- The base plate of a small quadcopter: it ties four motors to the electronics.
- Datum: plate centre, X forward.
- Motors at (±55, ±55): four M2 on a 12 mm circle, 6 mm relief. Below each lies an 18 mm pad of a 2.4 mm carrier plate. M2 × 8 screws pass through both into 3 mm of motor base.
- Board stack: M2 at (±10, ±10). Its lowest board runs hot and wants air from below.
- Roof posts: M2 at (22, ±11), (52, ±11) and (-55, 0).
- Lamp driver board: M2 at (30.2, -9.5) and (45.8, 9.5).
- A 10 mm capacitor lies on the tail from x = -23 to -39 and is tied down.
- The camera's lead, with its plug of 5 × 2.7 mm, goes down through the nose.
- Load: 25 N at each motor in a hard landing. Dry halls.
- 40 a year.

A flat X does all this, so I rout it from FR4, which also insulates under the boards.

The arms are 10 mm wide. With 25 N at the motor and 52 mm to the body, a 3.2 mm plate sees 1,300 N mm / 17 mm³ = 76 MPa, far under its 345 or so across the sheet. The thickness is there for stiffness: half of it would let the motors tilt eight times as far. The screws still get 8 - 3.2 - 2.4 = 2.4 mm into the motor base.

The arms end in 22 mm square pads that cover the carrier's. The body is 36 × 44 mm, bulging to 50 mm at the sides, with a 16 mm hole that lets air to the lowest board. The nose is 30 mm wide, with a window under the lamp driver to save weight and a 6 mm hole for the camera's plug. The tail narrows to 16 mm where the capacitor is tied, then to 9 mm at the last post.

CAD program (CadQuery, mm):

```python
"""Frame."""

import math
import cadquery as cq


def sin(angle):
    return math.sin(math.radians(angle))


def cos(angle):
    return math.cos(math.radians(angle))


M2_CLEAR = 2.2
MOTOR_PITCH, ARM_ANGLES = 110, (45, 135, 225, 315)
ARM_W, FRAME_T, FRAME_FILLET, WAIST_FILLET = 10, 3.2, 3, 7
PAD_W, PAD_CORNER, PAD_SHIFT = 22, 7, 1
BODY_L, BODY_W, BULGE_D, BULGE_OUT, BODY_HOLE = 36, 44, 16, 3, 16
NOSE_X, NOSE_W = 56, 30
NOSE_WINDOW, NOSE_WINDOW_X = (22, 13), 33
LOOM_HOLE, LOOM_HOLE_X = 6, 50.5  # passes the camera's plug
TAIL_W, TAIL_END_W, TAIL_STEPS = 16, 9, (-28, -36, -42)
PLATE_CORNER = 3
STANDOFF_ROWS, STANDOFF_Y = (22, 52), 11
TAIL_POST_X = -55
STANDOFFS = [(x, side * STANDOFF_Y) for x in STANDOFF_ROWS for side in (1, -1)] + [(TAIL_POST_X, 0)]
MOTOR_R = MOTOR_PITCH / math.sqrt(2)
MOTOR_PCD, MOTOR_RELIEF = 12, 6
STACK_PITCH = 20
DRIVER_X = 37
DRIVER_HOLES = ((-6.8, -9.5), (8.8, 9.5))
STACK = [(x * STACK_PITCH / 2, y * STACK_PITCH / 2) for x in (1, -1) for y in (1, -1)]
MOTORS = [(MOTOR_R * cos(a), MOTOR_R * sin(a)) for a in ARM_ANGLES]
MOTOR_HOLES = [(x + MOTOR_PCD / 2 * cos(a), y + MOTOR_PCD / 2 * sin(a)) for x, y in MOTORS for a in (0, 90, 180, 270)]


def is_frame_corner(edge):
    """The sharp corners along the nose, the tail and the arms' ends."""
    x, y = abs(edge.Center().x), abs(edge.Center().y)
    return x > BODY_L / 2 and max(x, y) < NOSE_X - PLATE_CORNER - 0.5


def make_frame():
    body = cq.Workplane("XY").rect(BODY_L, BODY_W).extrude(FRAME_T)
    bulges = (
        cq.Workplane("XY")
        .pushPoints([(0, side * (BODY_W / 2 + BULGE_OUT - BULGE_D / 2)) for side in (1, -1)])
        .circle(BULGE_D / 2)
        .extrude(FRAME_T)
    )
    arm = cq.Workplane("XY").rect(2 * MOTOR_R, ARM_W).extrude(FRAME_T)
    pad_pitch = 2 * (MOTOR_R + PAD_SHIFT) * cos(ARM_ANGLES[0])
    pads = (
        cq.Workplane("XY")
        .rarray(pad_pitch, pad_pitch, 2, 2)
        .rect(PAD_W, PAD_W)
        .extrude(FRAME_T)
        .edges("|Z")
        .fillet(PAD_CORNER)
    )
    nose = (
        cq.Workplane("XY")
        .center(NOSE_X / 2, 0)
        .rect(NOSE_X, NOSE_W)
        .extrude(FRAME_T)
        .edges("|Z")
        .fillet(PLATE_CORNER)
    )
    tail_side = [(x, width / 2) for x, width in zip((1 - BODY_L / 2, *TAIL_STEPS, TAIL_POST_X), (NOSE_W, TAIL_W, TAIL_W, TAIL_END_W, TAIL_END_W))]
    tail = (
        cq.Workplane("XY")
        .polyline(tail_side)
        .threePointArc((TAIL_POST_X - TAIL_END_W / 2, 0), (TAIL_POST_X, -TAIL_END_W / 2))
        .polyline([(x, -y) for x, y in reversed(tail_side[:-1])], includeCurrent=True)
        .close()
        .extrude(FRAME_T)
    )

    frame = body.union(bulges)
    for angle in ARM_ANGLES[:2]:
        frame = frame.union(arm.rotate((0, 0, 0), (0, 0, 1), angle))
    frame = frame.union(pads).union(nose).union(tail)
    frame = (
        frame.edges("|Z")
        .filter(lambda e: abs(abs(e.Center().y) - BODY_W / 2) < 0.01)
        .fillet(WAIST_FILLET)
    )
    frame = frame.edges("|Z").filter(is_frame_corner).fillet(FRAME_FILLET)

    # saves weight under the LED driver
    window = (
        cq.Workplane("XY")
        .center(NOSE_WINDOW_X, 0)
        .rect(*NOSE_WINDOW)
        .extrude(FRAME_T)
        .edges("|Z")
        .fillet(FRAME_FILLET)
    )
    return (
        frame.cut(window)
        .faces(">Z")
        .workplane(origin=(0, 0, 0))
        .pushPoints(MOTORS)
        .hole(MOTOR_RELIEF)
        .pushPoints([*MOTOR_HOLES, *STACK, *STANDOFFS, *[(DRIVER_X + x, y) for x, y in DRIVER_HOLES]])
        .hole(M2_CLEAR)
        .pushPoints([(0, 0)])
        .hole(BODY_HOLE)  # air for the speed controller
        .pushPoints([(LOOM_HOLE_X, 0)])
        .hole(LOOM_HOLE)  # keeps the camera's lead down, away from the propellers
    )


result = make_frame()
```
